- Holds the battery down in a field robot's tub.
- Datum: middle of the battery's footprint on the tub floor; x along the battery.
- Battery: 300 long (x), 172 wide, 180 high, 10.5 kg. Its two terminals stand on top at x = ±120, y = −55, 16 across, with cables rising from them.
- Floor holes for M5 screws at x = ±171.5, y = 0. The screws come from below, with nuts on top.
- Load: four wheels knocked with 1,500 N each shake a 180 kg machine at 33 m/s². On the rebound the battery pulls up with 350 N.
- Must come off with hand tools so that the battery lifts straight out.
- Dry, some dust.
- One per robot, 30 robots a year.

A single band over the battery's length meets both floor holes and stays clear of the terminals. At 40 mm wide it passes them with 27 mm to spare.

It is 2 mm aluminium 5052-H32, laser-cut and bent, a sheet that takes the 3 mm inside radius and needs no coating in the tub. The legs stand 301 mm apart inside, half a millimetre clear at each end, and the top rests on the battery.

The feet are the weak place. Each takes 175 N, about 16 mm from the edge of its nut, so 2.8 N m on a section of 26.7 mm³. That gives 105 MPa against a yield of about 190. The feet turn outward, where a socket reaches the nuts from above.

CAD program (build123d, mm):

```python
"""Battery strap."""

from collections import namedtuple
from build123d import *

UP, DOWN = (0, 0, 1), (0, 0, -1)
ON_BASE = (Align.CENTER, Align.CENTER, Align.MIN)
PITCH = {3: 0.5, 4: 0.7, 5: 0.8, 6: 1, 8: 1.25, 12: 1.5, 16: 1.5, 20: 1.5}
CLEAR = {3: 3.4, 4: 4.5, 5: 5.5, 6: 6.6, 8: 9, 12: 12.5}
Drilling = namedtuple("Drilling", "at along d depth thread reamed sink")


def at_height(points, z):
    return [(x, y, z) for x, y in points]


def drilled(points, d, depth, along=DOWN, reamed=False, sink=0):
    return [Drilling(p, along, d, depth, 0, reamed, sink) for p in points]


BATTERY = (300, 172, 180)
STRAP_W, STRAP_T, STRAP_BEND, STRAP_FOOT = 40, 2, 3, 32
STRAP_X, STRAP_TOP = BATTERY[0] / 2 + 0.5 + STRAP_T / 2, BATTERY[2] + STRAP_T / 2
STRAP_PATH = [(-STRAP_X - STRAP_FOOT, STRAP_T / 2), (-STRAP_X, STRAP_T / 2), (-STRAP_X, STRAP_TOP), (STRAP_X, STRAP_TOP), (STRAP_X, STRAP_T / 2), (STRAP_X + STRAP_FOOT, STRAP_T / 2)]
STRAP_SCREWS = [(-STRAP_X - 20, 0), (STRAP_X + 20, 0)]


def bent_section(path, t, radius, plane=Plane.XY):
    """The section of a sheet t thick whose middle follows path, bent to that inside radius."""
    with BuildLine() as middle:
        FilletPolyline(*path, radius=radius + t / 2)
    edges, ends = [], []
    for side in (t / 2, -t / 2):
        here = Vector(*path[0])
        for edge in middle.wire().order_edges() if (middle.wire() @ 0 - here).length < 1e-6 else reversed(middle.wire().order_edges()):
            back = (edge @ 0 - here).length > 1e-6
            a, m, b = (edge @ u + (edge % u).cross(Vector(UP)) * (-side if back else side) for u in ((1, 0.5, 0) if back else (0, 0.5, 1)))
            edges.append(Edge.make_line(a, b) if edge.geom_type == GeomType.LINE else Edge.make_three_point_arc(a, m, b))
            ends += [a, b]
            here = edge @ (0 if back else 1)
    half = len(ends) // 2
    return plane * Face(Wire([*edges, Edge.make_line(ends[0], ends[half]), Edge.make_line(ends[half - 1], ends[-1])]))


def drill(holes):
    """Cuts the holes from the piece in hand; threads are plain, at their major diameter."""
    for hole in holes:
        start = Plane(Vector(hole.at) - Vector(hole.along), z_dir=hole.along)
        with Locations(start):
            Cylinder(hole.d / 2, (hole.thread or hole.depth) + 1, align=ON_BASE, mode=Mode.SUBTRACT)
            if hole.thread and hole.depth > hole.thread:
                Cylinder((hole.d - PITCH[hole.d]) / 2, hole.depth + 1, align=ON_BASE, mode=Mode.SUBTRACT)
        if hole.sink:
            with Locations(start.offset(1)):
                Cone(hole.sink / 2, 0, hole.sink / 2, align=ON_BASE, mode=Mode.SUBTRACT)


with BuildPart() as strap:
    extrude(bent_section(STRAP_PATH, STRAP_T, STRAP_BEND, Plane.XZ), STRAP_W / 2, both=True)
    drill(drilled(at_height(STRAP_SCREWS, STRAP_T), CLEAR[5], STRAP_T))

result = strap.part
```
